Seal wanted between a servo motor's flat aluminium top and the plastic cap over its power terminals, against water jets and some oil, at up to 100 °C.

Plan seen from above, from the cap's centre, y toward the motor's rear:
- Cap: underneath it has a rebate 32.9 × 28.4 with R1.2 corners, 0.8 deep. Its rim presses on the outer 1.2 mm. Two feet stand on the metal at (±13.3, −0.5), radius 2.6, and run out to the sides. Round each foot the screw boss above it, radius 3.9, presses on another 1.3 mm and runs into the rim.
- Socket collar: 13.2 × 4.4, centred at (0, 9.8), standing on the metal.
- Earth lug: it must touch bare metal. Its ring is 5.6 across at (10.3, 8.1); its crimp barrel, 2.4 thick, points along 235° and ends 7.4 from the ring's centre.

The cap is taken off when a cable is changed. 50,000 a year.

A flat seal with no shape in its height is cut from sheet on a steel-rule die. NBR stands the oil, though 100 °C is near its limit.

The sheet is 1 mm thick. The cap's feet stop on the metal with 0.8 left, so the rubber is squeezed 20 % however hard the screws are turned. The outline is 0.1 smaller than the rebate all round, with two side notches for the feet. The notches cut through the band under the rim, but the bosses press on 1.2 mm of rubber round them, so the squeezed line stays closed. Its weak spots are the four corners where boss and rim meet: only 0.7 mm is pressed there. The cap should get an R1 fillet in each of these corners of its hollow, which makes it 1.1 mm, as much as under the rim.

Socket and lug lie close together, so one window of 20.4 × 7.1 takes both and leaves no thin strip of rubber between them. The band behind it is 2.0 wide, still wider than the pressing rim. A slot 3.2 wide runs from the window along 235°, so the crimp barrel lies beside the rubber and the lug stays flat on the metal.

The part in OpenSCAD (millimetres):

```openscad
// Power gasket.

$fn = 96;

EARTH_X = 10.3;
EARTH_Z = 69.6;
EARTH_TURN = 235;

// Power cap
CAP_Z = 61.5;
CAP_WIDTH = 34.5;
CAP_LENGTH = 30;
HOLD_X = 13.3;
HOLD_Y = -0.5;
FOOT_R = 2.6;

CAP_CORNER_R = 2;
GASKET_T = 1;
GASKET_LIP = 0.8;
// in the power gasket, for socket and earth lug
GASKET_WINDOW = [[-7, 5], [13.4, 12.1]];
BARREL_WINDOW = [10.5, 3.2];
EARTH_AT = [EARTH_X, EARTH_Z - CAP_Z];

module rounded_rectangle(size, r) {
    translate([r, r])
        offset(r = r)
            square([size.x - 2 * r, size.y - 2 * r]);
}

// Slot along x, between the centres of its round ends
module slot(x1, x2, r) {
    hull()
        for (x = [x1, x2])
            translate([x, 0])
                circle(r);
}

module cap_plan(inset = 0) {
    size = [CAP_WIDTH - 2 * inset, CAP_LENGTH - 2 * inset];
    translate(-size / 2)
        rounded_rectangle(size, max(CAP_CORNER_R - inset, 0.8));
}

module gasket_plan(play = 0) {
    difference() {
        cap_plan(GASKET_LIP + play);
        // the bosses' feet stand on the metal and limit the squeeze
        for (side = [0, 1])
            mirror([side, 0])
                translate([0, HOLD_Y])
                    slot(HOLD_X, CAP_WIDTH - HOLD_X, FOOT_R + play);
    }
}

linear_extrude(GASKET_T)
    difference() {
        gasket_plan(0.1);
        translate(GASKET_WINDOW[0])
            rounded_rectangle(GASKET_WINDOW[1] - GASKET_WINDOW[0], 1.5);
        translate(EARTH_AT)
            rotate(EARTH_TURN)
                slot(BARREL_WINDOW.y / 2, BARREL_WINDOW.x - BARREL_WINDOW.y / 2, BARREL_WINDOW.y / 2);
    }
```
